A gripper's finger rides on a ball carriage and takes its drive from a flat steel plate beside that carriage. Datum: centre of the carriage's top, x towards the opposite finger, z up.

- Carriage: 28.9 x 20 mm, hardened; its only threads are four M3, 3 mm deep, at (±5, ±7.5).
- Drive plate: y -12 to -10, x ±8, against the carriage's side. Its top edge must bear on the finger at z 0. Two M2.5 threads at x ±5, z -3.
- Drive force: 30 N along x at y -5, z -15.1, with 11 N towards -y, both at up to x 20.7.
- Grip: 30 N on a face at x 10.25, z 13.75, and 45 N down.
- Customer's fingertips: two M3 screws into that face at z 9.5 and 18.
- Room: a fixed plate lies at z -9; nothing may pass y ±17.
- Dry indoor use, 1,600 a year.

The carriage can't be drilled, so the finger itself must join the drive plate to the carriage's top threads. It is milled from 6061-T6 square bar and anodised.

The foot is 18.5 x 21.5 x 4.5 mm. Four M3 x 5 screws with small low heads sit in 5 mm counterbores, 2 deep, and engage 2.5 mm of the 3 mm threads. The foot is wider than the carriage to leave 0.75 mm of wall beside those heads.

The post is 6 x 9 mm and stands 18.5 above the foot. At its root it bears 30 x 9.25 / 54 = 5 MPa.

On the drive side an apron 16 mm wide and 1.4 thick hangs to z -8.5, clear of the fixed plate by 0.5 mm. Its inside corner is square, so the drive plate's edge seats fully on the sole. The web that joins it to the foot is 1.5 mm thick. There 36 MPa of bending and 40 MPa of shear combine to 78 MPa, well under the 240 MPa yield; fatigue at the square corner is to be tested.

The model, in FreeCAD:

```python
"""Finger. The sole lies on z = 0. The drive bracket stands between the apron and the block's ground side, which squares the finger."""

import FreeCAD as App
import Part
from FreeCAD import Vector

PITCH = {1.6: 0.35, 2: 0.4, 2.5: 0.45, 3: 0.5}  # ISO metric coarse
CLEARANCE = {1.6: 1.8, 2: 2.2, 2.5: 2.9, 3: 3.4}
LEAD_IN = 0.3
EDGE_BREAK = 0.3
BLOCK_W = 20
BLOCK_THREAD_PITCH_X = 10
BLOCK_THREAD_PITCH_Y = 15
FOOT_L, FOOT_T, FOOT_NOSE = 18.5, 4.5, 10.25  # nose: the grip face, from the block's middle
POST_T, POST_W, POST_H, POST_R, POST_CHAMFER = 6, 9, 18.5, 0.6, 0.5
TIP_HOLE_TOP, TIP_HOLE_PITCH = 5, 8.5  # M3 for the user's fingertips
FINGER_SINK_D = 5
FINGER_SINK = 2
FOOT_W = 21.5  # a little wider than the block, for a wall beside the heads of the four M3 screws
APRON_T, APRON_DROP, APRON_R = 1.4, 8.5, 1.5  # the side plate hangs from the foot, since the hardened block takes no side threads
BRACKET_W = 16
BRACKET_T = 2
BRACKET_SCREW_D, BRACKET_SCREW_PITCH, BRACKET_SCREW_DROP = 2.5, 10, 3
FINGER_H = FOOT_T + POST_H
APRON_Y = BLOCK_W / 2 + BRACKET_T + APRON_T  # its outer face


def four(x, y):
    return [(x, y), (-x, y), (-x, -y), (x, -y)]


def opposed(*points):
    return [*points, *((-x, -y) for x, y in points)]


FINGER_SCREWS = four(BLOCK_THREAD_PITCH_X / 2, BLOCK_THREAD_PITCH_Y / 2)
TIP_HOLES = [(0, FINGER_H - TIP_HOLE_TOP - k * TIP_HOLE_PITCH) for k in range(2)]
BRACKET_SCREWS = opposed((BRACKET_SCREW_PITCH / 2, 0))


def drilled(d, depth, point, direction, lead=LEAD_IN):
    """A hole with a lead-in, from point along direction."""
    hole = Part.makeCylinder(d / 2, depth, point, direction)
    return hole.fuse(Part.makeCone(d / 2 + lead, d / 2, lead, point, direction))


def edges_at_height(shape, z):
    return [e for e in shape.Edges if abs(e.CenterOfMass.z - z) < 1e-4]


foot = Part.makeBox(FOOT_L, FOOT_W, FOOT_T, Vector(FOOT_NOSE - FOOT_L, -FOOT_W / 2, 0))
foot = foot.makeChamfer(EDGE_BREAK, [e for e in edges_at_height(foot, FOOT_T) if e.CenterOfMass.x < FOOT_NOSE - 1])

post = Part.makeBox(POST_T, POST_W, POST_H, Vector(FOOT_NOSE - POST_T, -POST_W / 2, FOOT_T))
post = post.makeFillet(POST_R, edges_at_height(post, FOOT_T + POST_H / 2))
post = post.makeChamfer(POST_CHAMFER, edges_at_height(post, FINGER_H))

# Apron, with a lead-in at its lower end
corners = [(-FOOT_W / 2, 0), (-FOOT_W / 2, APRON_R), (-APRON_Y, APRON_R),
           (-APRON_Y, -APRON_DROP), (APRON_T - APRON_Y, -APRON_DROP), (APRON_T - APRON_Y, 0)]
outline = Part.makePolygon([Vector(-BRACKET_W / 2, y, z) for y, z in corners + corners[:1]])
apron = Part.Face(outline).extrude(Vector(BRACKET_W, 0, 0))
apron = apron.makeFillet(APRON_R, [e for e in edges_at_height(apron, APRON_R) if abs(e.CenterOfMass.y + APRON_Y) < 1e-4])
apron = apron.makeChamfer(LEAD_IN, edges_at_height(apron, -APRON_DROP))

finger = foot.multiFuse([post, apron]).removeSplitter()

holes = []
for x, z in BRACKET_SCREWS:
    holes.append(Part.makeCylinder(CLEARANCE[BRACKET_SCREW_D] / 2, APRON_T,
                                   Vector(x, -APRON_Y, z - BRACKET_SCREW_DROP), Vector(0, 1, 0)))
for x, y in FINGER_SCREWS:
    hole = Part.makeCylinder(CLEARANCE[3] / 2, FOOT_T, Vector(x, y, 0))
    sink = Part.makeCylinder(FINGER_SINK_D / 2, FINGER_SINK, Vector(x, y, FOOT_T - FINGER_SINK))
    holes.append(hole.fuse(sink))
for y, z in TIP_HOLES:
    holes.append(drilled(3, POST_T, Vector(FOOT_NOSE, y, z), Vector(-1, 0, 0), PITCH[3] / 2))

result = finger.cut(holes).removeSplitter()
Part.show(result)
```
